Inside a drawer-type ball slide, small hard blocks pass the end-of-travel blows between thin steel edges and a soft buffer. One design serves three places in each slide, which makes 120,000 a year. The block lives in a steel channel, and heights are from the channel's floor. The channel is 18.6 mm wide at 1 mm up and necks to 15.9 mm at 4.2 mm; the block enters from the end and must not lift out. Peg heads pass over it at 7.6 mm. On its end faces it meets either a buffer 10 mm wide, a 14 mm wide tab that reaches down to 5 mm, or two 1 mm thick lips 5.5 mm each side of centre. The lips reach down to 3.1 mm or up from the floor to 5 mm. The end faces also meet tabs that are bent up from the floor as the slide is put together, and keep the blocks in place along the channel: one 15 mm wide that reaches up to 6.6 mm, and two 10 mm wide that reach up to 1.4 mm. The worst push is 410 N, and in one place the block must slide about 5 mm under it. The channel is lightly greased.

It has to slide on steel and take edge pressure, and it is needed in large numbers, so it is moulded in acetal. The body is 15.4 mm wide, 6.9 mm deep and 15 mm long. It runs 0.1 mm off the channel's floor and ends 0.6 mm under the peg heads.

A bead on each side, 18.2 mm over both and 1.4 mm thick, runs in the channel's wide part. It can't pass the 15.9 mm neck, so the block needs no fastener.

The hardest contact is with the lips that reach down from above: two edges 1 mm thick over about 3.8 mm, or 7.7 mm². At 410 N that is 53 MPa, which acetal should bear briefly; I would test it. A slot through the length keeps the walls at 2.6 mm so that they cool evenly, and it ends about where the lips begin to press. Draft of 0.5 degree runs both ways from the middle, where the mould parts.

The model, in FreeCAD:

```python
"""Stop block. The channel's floor is at x = 12, and heights run from it toward -x; y = 0 is the middle of the length."""

import math

import FreeCAD as App
import Part
from FreeCAD import Vector

SLIDE_W = 13
STRIP_T = 1
BLOCK_L, BLOCK_W, BLOCK_U, BLOCK_WALL, BLOCK_PLAY = 15, 15.4, 5, 2.6, 0.1
BEAD, BEAD_U = (18.2, 1.4), 11
DRAFT = 0.5
length = BLOCK_L
width = BLOCK_W
wall = BLOCK_WALL

depth = SLIDE_W - STRIP_T - BLOCK_PLAY - BLOCK_U


def drafted_box(x, size_x, size_z, draft):
    """Half-length box centred on x, narrowing from y = 0 toward +y."""
    h = length / 2
    d = h * math.tan(math.radians(draft))
    a, b = size_x / 2, size_z / 2
    return Part.makeWedge(
        x - a, 0, -b, -b + d, x - a + d,
        x + a, h, b, b - d, x + a - d,
    )


def drafted_slot(x, slot_l, slot_w, draft):
    """Half-length slot along z, centred on x, with conical ends."""
    h = length / 2
    r1 = slot_w / 2
    r2 = r1 - h * math.tan(math.radians(draft))
    c = (slot_l - slot_w) / 2
    middle = Part.makeWedge(
        x - r1, 0, -c, -c, x - r2,
        x + r1, h, c, c, x + r2,
    )
    ends = []
    for side in (-1, 1):
        z = side * c
        profile = Part.Face(Part.makePolygon([
            Vector(x, 0, z),
            Vector(x + r1, 0, z),
            Vector(x + r2, h, z),
            Vector(x, h, z),
            Vector(x, 0, z),
        ]))
        ends.append(profile.revolve(Vector(x, 0, z), Vector(0, -side, 0), 180))
    return middle.multiFuse(ends).removeSplitter()


body = drafted_box(BLOCK_U + depth / 2, depth, width, DRAFT)
bead = drafted_slot(BEAD_U, *BEAD, DRAFT)
opening = drafted_slot(
    BLOCK_U + depth / 2, width - 2 * wall, depth - 2 * wall, -DRAFT
)
half = body.fuse(bead).cut(opening).removeSplitter()
block = half.fuse(half.mirror(Vector(0, 0, 0), Vector(0, 1, 0))).removeSplitter()

result = block
Part.show(result)
```
